The protective earth wire, up to 4 mm², reaches a transformer's core through this part. It forms the upper jaw of the wire clamp; a brass saddle below it is drawn up by an M4 screw, driven from above.

Datum: the axis of a hole in the core's upright front face, at the plane where your part seats. An M4 screw passes through there. Behind the part lies a toothed washer, 12.2 mm across. In front of it come a 9 mm washer, a spring washer and the screw's head, together 4.8 mm deep.

The saddle is 9.5 mm long from front to rear and has upright sides 9.6 mm apart. It must not turn with its screw, and must sink past the core screw's head without touching it. You have 23 mm to the front.

Earth terminal to the unit's fixing points: at most 0.1 ohm in all. Dry cabinet, 40 °C. Annual need 10,000.

An upright seat and a horizontal jaw make this an angle of strip, and 10,000 a year justify a progressive die. It is 1.5 mm S355, zinc plated. A driver pushing on the clamp screw bends the leg just below the bend, where 11 mm of width yields at 355 x (11 x 1.5² / 6) / 13.75 = 106 N. Softer steel would bend sooner.

- **Arm width:** 9 mm, 0.3 mm inside each of the saddle's sides, so the arm keeps the saddle from turning.
- **Clamp hole:** 14.5 mm out. The saddle's rear edge is then at 9.75 mm and the core screw's head ends at 6.3 mm, so the saddle sinks past it.
- **Arm height:** its underside is 5.5 mm above the fixing hole's axis, 1 mm clear of the washer.
- **Leg:** it runs 8 mm down, past the toothed washer's edge at 6.1 mm.

Between the holes the steel adds about 0.0002 x 20 / 13.5 = 0.0003 ohm. Both holes are 4.3 mm and clear of the bend.

The model, in OpenSCAD:

```openscad
// Earth lug.

$fn = 96;

LUG_T = 1.5;
LUG_R = 1.2;
LUG_W = 11;
LUG_DROP = 8;
LUG_TOP = 7;
LUG_CORNER = 1;
ARM_W = 9;
ARM_L = 19.5;
ARM_NECK = 7.5;
CLAMP_Y = 14.5;
M4_CLEAR = 4.3;
eps = 0.01;

// An outline that is symmetric about its upright axis.
function both_sides(half) =
    concat(half, [for (i = [len(half) - 1 : -1 : 0]) [-half[i][0], half[i][1]]]);

// A rectangle below and left of the origin, with its top right corner rounded.
module rounded_corner(width, height, radius) {
    hull() {
        polygon([[-width, 0], [-width, -height], [0, -height]]);
        translate([-radius, -radius]) circle(radius);
    }
}

// The section of a bent strip.
module bent_section(length, height, thickness, radius) {
    difference() {
        rounded_corner(length, height, radius + thickness);
        translate([-thickness, -thickness])
            rounded_corner(length, height, radius);
    }
}

// The outline from above; it runs on past the back of the lug.
module plan() {
    offset(r = LUG_CORNER) offset(delta = -LUG_CORNER)
        offset(r = -LUG_CORNER) offset(delta = LUG_CORNER)
            polygon(both_sides([
                [ARM_W / 2, -ARM_L],
                [ARM_W / 2, -ARM_NECK - LUG_T],
                [LUG_W / 2, -ARM_NECK],
                [LUG_W / 2, 2 * LUG_CORNER]
            ]));
}

// Rounds the lower corners of the upright.
module lower_corners() {
    for (side = [0, 1])
        mirror([side, 0, 0])
            translate([LUG_W / 2 - LUG_CORNER, eps, LUG_CORNER - LUG_DROP])
                rotate([90, 0, 0])
                    linear_extrude(LUG_T + 2 * eps)
                        difference() {
                            translate([0, -LUG_CORNER - eps])
                                square(LUG_CORNER + eps);
                            circle(LUG_CORNER);
                        }
}

// A screw hole down through the strip.
module clearance_hole() {
    translate([0, 0, -LUG_T - eps])
        cylinder(h = LUG_T + 2 * eps, r = M4_CLEAR / 2);
}

difference() {
    intersection() {
        rotate([90, 0, 90])
            linear_extrude(LUG_W + 2, center = true)
                translate([0, LUG_TOP])
                    bent_section(ARM_L, LUG_TOP + LUG_DROP, LUG_T, LUG_R);
        linear_extrude(2 * (LUG_DROP + 1), center = true) plan();
    }
    lower_corners();
    rotate([-90, 0, 0]) clearance_hole();
    translate([0, -CLAMP_Y, LUG_TOP]) clearance_hole();
}
```
